- Front cover of a prosthetic shin, matched to the wearer's other leg.
- Datum: where the centre lines of thigh and shin meet; x back, y toward the other leg, z up, mm.
- Outer skin: front at x -63, -56.5 and -41, half width 50, 51 and 43.5, at z -66, -160 and -265.
- Neighbouring covers: knee cap above z -58, ankle cuff below -318, calf cover behind the inner side edge. Behind the outer side edge the lattice frame is left open. Side edges run through x -57 at z -76, -44.6 at -214 and -24 at -330.
- M3 holes in the metal rails behind: (-57.2, -82), (-45.1, -207), (-32.1, -290).
- Switch and charging socket, 35 wide, sit under the skin from z -75 to -58. A finger must reach them.
- Knocks, rain; no leg load.
- 30 a year, each one different.

Every wearer's shin differs, so a mould is out of the question. The strip is printed upright in PA12 powder and painted.

The wall is 2 mm, enough for a cover that carries only knocks. Three bosses, 9 mm across, reach back from the skin to the rails. Each holds a countersunk M3 screw, the top of its head 3.5 mm from the rail, so the screws clamp solid nylon and the skin isn't bent. The inner side edge stops 0.15 mm short of the seam line, which leaves an even 0.3 mm gap once the calf cover does the same. The outer edge stands free. Cut only straight across the curved skin, it would run out to a sharp angle of about 32 degrees, which can scratch a hand and chips at a knock. So it ends in a land about 1.5 mm wide that faces the side, and that sets it back about 3 mm along the skin. The land meets the skin at about 117 degrees, and its rear corner is rounded by 0.5 mm. Where a groove crosses it, about 0.9 mm of the land is left.

At the top a notch opens the skin over the switch and charging socket. It runs on past the socket toward the inner side, to let a finger in. Slanting grooves, 3 mm wide in side view, about 4 mm across the front, and 0.5 mm deep, pattern the surface and leave 1.5 mm of wall. They run out past the side edges, so the pattern doesn't end in a border.

CAD program (CadQuery, mm):

```python
"""Shin strip."""

import math
import cadquery as cq

RAIL_AT, RAIL_LEAN = (-45.8, -200), 5.5
STRIP_SCREWS = (-82, -207)
LOWER_TOP = -217
LOWER_RAIL_AT, LOWER_RAIL_LEAN = (-43, LOWER_TOP), 8.5
LOWER_STRIP_SCREW = -290
CASE_FLOOR = 13
PANEL_NOTCH = (124.5, 17.5)
COVER_WALL, COVER_GAP, SCREW_SEAT = 2, 0.15, 3.5
SHIN = ((40, -77, 62, 50.5, -8, 2.3, 3), (20, -78, 62, 50.5, -8, 2.3, 3), (0, -78.5, 63, 51, -8, 2.4, 3), (-15, -77.5, 64, 51, -7, 2.4, 3), (-30, -74.5, 66, 50.5, -6, 2.4, 2.8), (-50, -67, 68, 50, -3, 2.5, 2.6),
        (-66, -63.2, 69, 50, 0, 2.6, 2.4), (-88, -62.5, 69.5, 51, 3, 2.6, 2.3), (-115, -60.5, 70, 52.5, 5, 2.6, 2.3), (-160, -56.5, 66, 51, 5, 2.6, 2.3), (-195, -53, 60, 48, 5, 2.6, 2.3),
        (-227, -48.5, 56.5, 46, 5, 2.6, 2.3), (-265, -41, 53.5, 43.5, 6, 2.6, 2.3), (-303, -34.5, 52, 41.5, 7, 2.6, 2.3), (-335, -30, 52, 39, 8, 2.5, 2.3), (-360, -28.5, 52.5, 35.5, 11, 2.3, 2.3), (-388, -28, 54, 32, 13, 2.2, 2.2))
SHIN_FIELD = ((-95, -60, 0), (-35, -55, 0), (-4, -317, 0), (-60, -319, 0), (-95, -319, 0))  # between knee cap and cuff
STRIP_EDGE = ((-44.5, -30, 0), (-57, -76, 4), (-44.6, -214, 80), (-24, -330, 0))
# x, y and z of the rear corner of the land that blunts the free outer edge, 0.1 mm inside the straight cut, and the corner's radius.
# y fits this SHIN only: set it anew for each wearer, so that the land is about 1.5 mm wide
FREE_EDGE, FREE_EDGE_R = ((-50.2, -38.2, -50), (-57.25, -24.7, -76), (-56.2, -26.4, -88), (-53.75, -28, -115), (-49.7, -27.9, -160), (-46.55, -26.2, -195),
                          (-44.85, -24.4, -214), (-42.55, -24.9, -227), (-35.8, -22.9, -265), (-24.25, -24.1, -330)), 0.5
CUFF_FOOT = -384
FLUTE_W, FLUTE_DEPTH, FLUTE_PITCH, FLUTE_LEAN = 3, 0.5, 8.5, 35
FLUTE_TOP = -66


def blend(plane, *corners):
    """An outline through corners (x, y, radius), drawn on a workplane."""
    area = sum(a[0] * b[1] - b[0] * a[1] for a, b in zip(corners, corners[1:] + corners[:1]))
    corners = corners if area > 0 else corners[::-1]
    ends = []
    for before, (x, y, r), after in zip(corners[-1:] + corners[:-1], corners, corners[1:] + corners[:1]):
        here = cq.Vector(x, y)
        u, v = (cq.Vector(*before[:2]) - here).normalized(), (cq.Vector(*after[:2]) - here).normalized()
        half = math.acos(max(-1, min(1, u.dot(v)))) / 2
        ends.append((here + u * (r / math.tan(half)), here + (u + v).normalized() * (r / math.sin(half) - r) if r else None, here + v * (r / math.tan(half))))
    last = ends[0][0]
    outline = plane.moveTo(last.x, last.y)
    for a, top, b in ends:
        if (a - last).Length > 1e-6:
            outline = outline.lineTo(a.x, a.y)
        if top is not None:
            outline = outline.threePointArc((top.x, top.y), (b.x, b.y))
        last = b
    return outline.close()


def section(x0, z0, x1, z1, half, share, n0, n1):
    """A closed curve from (x0, z0) to (x1, z1), widest at that share of the way; n is 2 for an ellipse and more for a fuller half."""
    a, b = cq.Vector(x0, 0, z0), cq.Vector(x1, 0, z1)
    centre, edges = a + (b - a) * share, []
    for reach, n in ((a - centre, n0), (b - centre, n1)):
        turns = [k * math.pi / 200 for k in range(201)]
        fine = [(reach.Length * abs(math.sin(t)) ** (2 / n) * (0 < k < 200), half * math.copysign(abs(math.cos(t)) ** (2 / n), math.cos(t))) for k, t in enumerate(turns)]
        run = [0]
        for p, q in zip(fine, fine[1:]):
            run.append(run[-1] + math.dist(p, q))
        way, step = reach.normalized(), run[-1] / 12
        flat = [fine[0]]
        for k in range(1, 12):
            s = run[-1] * k / 12
            i = sum(r <= s for r in run) - 1
            t = (s - run[i]) / (run[i + 1] - run[i])
            flat.append(tuple(p + (q - p) * t for p, q in zip(fine[i], fine[i + 1])))
        flat.append(fine[-1])
        edges.append(cq.Edge.makeSpline([centre + way * u + cq.Vector(0, y, 0) for u, y in flat], tangents=[way * step, way * -step], parameters=list(range(13)), scale=False))
    return cq.Wire.assembleEdges(edges)


def even(rows, count):
    """Rows at even steps, on curves that pass through the given ones and never overshoot them."""
    steps = [max(math.dist(a[:2], b[:2]), math.dist(a[2:4], b[2:4]), abs(a[4] - b[4])) for a, b in zip(rows, rows[1:])]
    rates = [[(v - u) / h for u, v in zip(a, b)] for a, b, h in zip(rows, rows[1:], steps)]
    slopes = [rates[0], *([2 * p * q / (p + q) if p * q > 0 else 0 for p, q in zip(a, b)] for a, b in zip(rates, rates[1:])), rates[-1]]
    out = []
    for i in range(count):
        s, k = i * sum(steps) / (count - 1), 0
        while k < len(steps) - 1 and s > steps[k]:
            s, k = s - steps[k], k + 1
        t, h = s / steps[k], steps[k]
        out.append([(1 + 2 * t) * (1 - t) ** 2 * a + t * (1 - t) ** 2 * h * p + t * t * (3 - 2 * t) * b + t * t * (t - 1) * h * q for a, b, p, q in zip(rows[k], rows[k + 1], slopes[k], slopes[k + 1])])
    return out


def inset(rows, wall):
    """The rows of the face that lies a wall's thickness inside."""
    inner = []
    for k, (x0, z0, x1, z1, half, *shape) in enumerate(rows):
        before, after = rows[max(k - 1, 0)], rows[min(k + 1, len(rows) - 1)]
        way = cq.Vector(x1 - x0, z1 - z0).normalized()
        moves = [cq.Vector(after[i] - before[i], after[i + 1] - before[i + 1]) for i in (0, 2)]
        a, b = (wall / max(abs(way.cross(m.normalized()).z), 0.5) for m in moves)
        side = wall * math.hypot(1, 2 * (after[4] - before[4]) / (moves[0] + moves[1]).Length)
        inner.append((x0 + way.x * a, z0 + way.y * a, x1 - way.x * b, z1 - way.y * b, half - side, *shape))
    return inner


def levels(rows, wall):
    return inset([(front, z, back, z, half, (widest - front) / (back - front), n0, n1) for z, front, back, half, widest, n0, n1 in rows], wall)


def limb(rows, wall=0):
    """The smooth body of thigh or shin, or the room inside its wall."""
    return cq.Workplane(obj=cq.Solid.makeLoft([section(*row) for row in even(levels(rows, wall), 28)]))


def rail_plane(at, lean):
    """Across a frame's front rail: x backward from its face, z up along it."""
    c, s = math.cos(math.radians(lean)), math.sin(math.radians(lean))
    return cq.Plane((at[0], 0, at[1]), (c, 0, s), (-s, 0, c))


def on_rail(plane, z):
    """The point of a rail's face at height z."""
    return plane.origin + plane.zDir * ((z - plane.origin.z) / plane.zDir.z)


RAIL, LOWER_RAIL = rail_plane(RAIL_AT, RAIL_LEAN), rail_plane(LOWER_RAIL_AT, LOWER_RAIL_LEAN)
CASE_PLANE = cq.Plane(RAIL.origin, RAIL.zDir, RAIL.xDir)
STRIP_SEATS = [(on_rail(rail, z), rail.xDir) for rail, z in ((RAIL, STRIP_SCREWS[0]), (RAIL, STRIP_SCREWS[1]), (LOWER_RAIL, LOWER_STRIP_SCREW))]


def boss(at, way, d, length=30):
    """A boss from a frame's face out into a cover's wall."""
    return cq.Workplane(cq.Plane(at, (0, 1, 0), way)).circle(d / 2).extrude(length).intersect(limb(SHIN, 1))


def countersink(seat, inward, length):
    """The way of a countersunk M3 screw whose head lies at seat."""
    across = cq.Vector(0, 1, 0)
    return (
        cq.Workplane(cq.Plane(seat, across, across.cross(inward)))
        .polyline([(0, -25), (3.4, -25), (3.4, 0), (3.36, 0), (1.7, 1.66), (1.7, length), (0, length)])
        .close()
        .revolve(360, (0, 0, 0), (0, 1, 0))
    )


def flutes(z0, z1, x0, x1, y0, y1):
    """The shallow grooves that slope down to the back of the shin, within a box."""
    bands = (
        cq.Workplane("XZ", origin=(0, y1, 0))
        .pushPoints([(0, CUFF_FOOT - 20 + k * FLUTE_PITCH) for k in range(43)])
        .slot2D(250, FLUTE_W, -FLUTE_LEAN)
        .extrude(y1 - y0)
    )
    field = cq.Workplane("XY").box(x1 - x0, y1 - y0, z1 - z0, centered=False).translate((x0, y0, z0))
    return bands.intersect(field).cut(limb(SHIN, FLUTE_DEPTH))


def edge_waste():
    """What is cut from the free outer edge, to leave a land with a round corner."""
    corners = ((-9, 0, 0), (0, 0, FREE_EDGE_R), (0, 9, 0), (9, 9, 0), (9, -9, 0), (-9, -9, 0))
    return cq.Workplane(obj=cq.Solid.makeLoft([blend(cq.Workplane("XY", origin=at), *corners).val() for at in FREE_EDGE], True))


# the side outline, drawn in by half the gap that parts two covers
field = blend(cq.Workplane("XZ", origin=(0, 100, 0)), *SHIN_FIELD).offset2D(-COVER_GAP, "intersection").extrude(200)
front = blend(
    cq.Workplane("XZ", origin=(0, 100, 0)),
    *((x - COVER_GAP, z, r) for x, z, r in STRIP_EDGE),
    (-100, STRIP_EDGE[-1][1], 0),
    (-100, STRIP_EDGE[0][1], 0),
).extrude(200)

part = limb(SHIN).intersect(field.intersect(front)).cut(limb(SHIN, COVER_WALL)).cut(edge_waste())

# bosses that stand on the frame, each with a countersunk M3 screw
for at, inward in STRIP_SEATS:
    part = part.union(boss(at, inward * -1, 9))
for at, inward in STRIP_SEATS:
    part = part.cut(countersink(at - inward * SCREW_SEAT, inward, SCREW_SEAT + 1))

x, y = PANEL_NOTCH
notch = blend(
    cq.Workplane(CASE_PLANE).workplane(offset=-CASE_FLOOR),
    (x, -50, 0), (x + 40, -50, 0), (x + 40, y, 0), (x, y, 8),
).extrude(2 * CASE_FLOOR)
part = part.cut(notch)

part = part.cut(flutes(-330, FLUTE_TOP, -80, -20, -60, 60))

result = part
```
